Under a drone's nose a 2.5 mm plate with a 26.3 mm hole carries an electrical connector, and this part holds the connector in that plate and takes round payload cans, which are changed by hand with a quarter turn. Depths count down from the plate's underside: the connector's M26 x 1 thread reaches to 8 mm; a can's lip, 35 mm inside and 40 mm outside, stands at 8 mm against a 1.5 mm foam ring; inside the can, grooves 2.5 mm high and 18.9 mm from the axis, their tops 10.5 mm deep, run a quarter turn from 3 mm notches in the lip, which reach 19 mm from the axis, and end at 0, 125 and 250°; a 3.8 mm hole for the pin of a sprung latch plunger, 5 x 8 mm, lies at 90°, 16 mm deep; in the can's middle a 17.9 mm contact plate rises to the connector from a converter, whose top is 20 mm deep. Payloads weigh up to 300 g, 9 N in a 3 g landing; rain must stay out, and 2,000 are made a year.

One part can be both nut and bayonet: a ring with an M26 x 1 thread that clamps the plate against the connector. It is turned in 6061-T6, because everything but its holes is round.

The flange, 43 mm across, ends 7 mm below the plate. That leaves 1 mm to the can's lip, so the 1.5 mm foam is squeezed by a third, and takes up the bayonet's play. The lip's notches reach 19 mm from the axis, so a 38 mm flange would squeeze no foam outside them, and rain would run in. The foam ring is bought 43 mm across too, and the can's designer is asked to widen the lip from 40 to 43 mm over its top 2 mm. With a 0.5 mm chamfer on the lip's edge that makes 2 mm of seal outside the notches, where a 40 mm lip would leave 0.5 mm. The latch hole opens into the spigot's play 8 mm below the foam, so the can's designer is also asked for a soft domed rubber cap, 10 mm across, bonded over it. A 3 mm stem inside the cap lets a fingertip push the pin back through the can's 2.5 mm wall. Until a can has both the wider lip and the cap, rain still gets in. Below the flange a 34.9 mm spigot centres the can with 0.1 mm of play.

Three holes are reamed 2 mm for pressed steel pins, at the uneven angles of the grooves, so a can goes on one way only. They carry the payload's 9 N and the foam's push, some tens of newtons at most, for which three small pins are ample. A 5.1 mm hole takes a bought latch plunger. It lies below the connector's end, where the plunger may reach through the 4.4 mm wall.

CAD program (CadQuery, mm):

```python
"""Connector ring. Holds the connector to the plate, set with thread lock, and stays there when the payload is changed. z points up, and the plate's underside is z = 225."""

import cadquery as cq

SEAL_GAP = 1
GLUE = 0.1  # play of a bonded seat
PLUNGER_D = 5
SPIDER_Z = 225
PORT_THREAD = 26
CAN_BORE = 35
CAN_TOP = 217
FLANGE_R = 21.5  # as wide as the can's lip is to become, to squeeze foam outside the lip's notches, which reach 19 from the axis
RING_END, RING_SHOULDER, SPIGOT_R = CAN_TOP - 11.8, CAN_TOP + SEAL_GAP, CAN_BORE / 2 - 0.05
BAYONET_ANGLES = (0, 125, 250)
BAYONET_Z = CAN_TOP - 3.5
BAYONET_PIN = 2
CLICK_Z = CAN_TOP - 8
RING_PROFILE = [
    (PORT_THREAD / 2, RING_END),
    (SPIGOT_R - 0.6, RING_END),
    (SPIGOT_R, RING_END + 0.6),
    (SPIGOT_R, RING_SHOULDER),
    (FLANGE_R, RING_SHOULDER),
    (FLANGE_R, SPIDER_Z - 0.6),
    (FLANGE_R - 0.6, SPIDER_Z),
    (PORT_THREAD / 2, SPIDER_Z),
]

nut = cq.Workplane("XZ").polyline(RING_PROFILE).close().revolve(360, (0, 0, 0), (0, 1, 0))

pin_hole = cq.Workplane("YZ", origin=(0, 0, BAYONET_Z)).circle(BAYONET_PIN / 2).extrude(FLANGE_R)
for a in BAYONET_ANGLES:
    nut = nut.cut(pin_hole.rotate((0, 0, 0), (0, 0, 1), a))

plunger_hole = cq.Workplane("XZ", origin=(0, 0, CLICK_Z)).circle((PLUNGER_D + GLUE) / 2).extrude(-FLANGE_R)
nut = nut.cut(plunger_hole)

result = nut
```
